Two fishing lines hang under a drone on one sliding pin, which is drawn back to drop them in turn. Measured from the front face of the bracket that guides it, the pin crosses open slots at 2.3 to 7.3 mm and 12.5 to 17.5 mm, in a 3.2 mm bore that ends at 31.3 mm. A flat link, 2.5 mm thick with its near face 0.8 mm beside the pin's axis, takes hold by a 3 mm rivet at 38.7 mm when shut and pulls back 17.7 mm. Either slot may carry 34 N of bait, or 103 N if a line snags. Pulling normally takes 25 N, but a stalled servo gives up to 138 N, at the end of the stroke. The pin must not roll. Salt water and sand; 2,000 a year.

Salt, sand and sliding call for stainless 316, and a 3 mm rod runs in the 3.2 mm bore as it comes. It is cut to length, and its tail is pressed flat and pierced, so there is nothing to join.

The tip stands 0.5 mm behind the bracket's face, so the pin rests on both sides of the front slot. A snag then bends it with 103 N × 5 mm / 4, or 49 MPa. Dropping a snagged line is worse: 103 N at 5 mm gives 194 MPa, near yield.

The first line falls after 6.8 mm of travel and the second after 17.0 mm, which leaves 0.7 mm over. A 0.3 mm chamfer helps the tip back in.

The tail is 1.2 mm thick and 5.9 mm wide. The link lies against it, which stops the pin rolling and keeps the pull almost in line, 2.05 mm beside the pin's axis. Beside the hole, 138 N / 3.46 mm² = 40 MPa, and the offset can add 138 N × 2.05 mm / 0.69 mm³ = 410 MPa of bending. Annealed 316 yields at about 205 MPa, but pressed cold to 40% of its thickness it bears some 700 MPa. So the tail holds if it is pressed cold and not annealed afterwards. The flattening starts 0.8 mm behind the bore.

The part in CadQuery (millimetres):

```python
"""Release pin. Straight, with its tail pressed flat: the link lies against the flat, pulls almost in line and keeps the pin from rolling. The pin lies along y at z = 72, with its tip toward -y; the bracket's front face is y = -12.3."""

from math import cos, radians, sin, sqrt
import cadquery as cq

SERVO_AT = (44.5, 86.5)
PIN_Z, PIN_D, PIN_TIP, PIN_FLAT = 72, 3, -11.8, 6
CRANK_R = 18
CRANK_SHUT = 19
LINK_L = 12.5
CRANK_PIN_AT = (SERVO_AT[0] - CRANK_R * sin(radians(CRANK_SHUT)), SERVO_AT[1] - CRANK_R * cos(radians(CRANK_SHUT)))
PIN_Y = CRANK_PIN_AT[0] - sqrt(LINK_L**2 - (PIN_Z - CRANK_PIN_AT[1]) ** 2)


def facing(y):
    """The plane of x and z at y, centred on the pin; it looks forward."""
    return cq.Workplane("XZ", origin=(0, y, PIN_Z))


PIN_FLAT_T = 0.4 * PIN_D
PIN_FLAT_W = 1.96 * PIN_D

flat = PIN_Y - PIN_FLAT / 2
neck = flat - 1.2 * PIN_D
eye = cq.Sketch().rect(PIN_FLAT_T, PIN_FLAT_W).vertices().fillet(0.4 * PIN_FLAT_T).reset()

pin = facing(PIN_TIP).circle(PIN_D / 2).extrude(PIN_TIP - neck).faces("<Y").edges().chamfer(0.3)
taper = facing(neck).placeSketch(cq.Sketch().circle(PIN_D / 2), eye.moved(cq.Location((0, 0, neck - flat)))).loft()
tail = facing(flat).placeSketch(eye).extrude(-PIN_FLAT)
hole = cq.Workplane("YZ", origin=(0, PIN_Y, PIN_Z)).circle(PIN_D / 2).extrude(PIN_D, both=True)

result = pin.union(taper).union(tail).cut(hole)
```
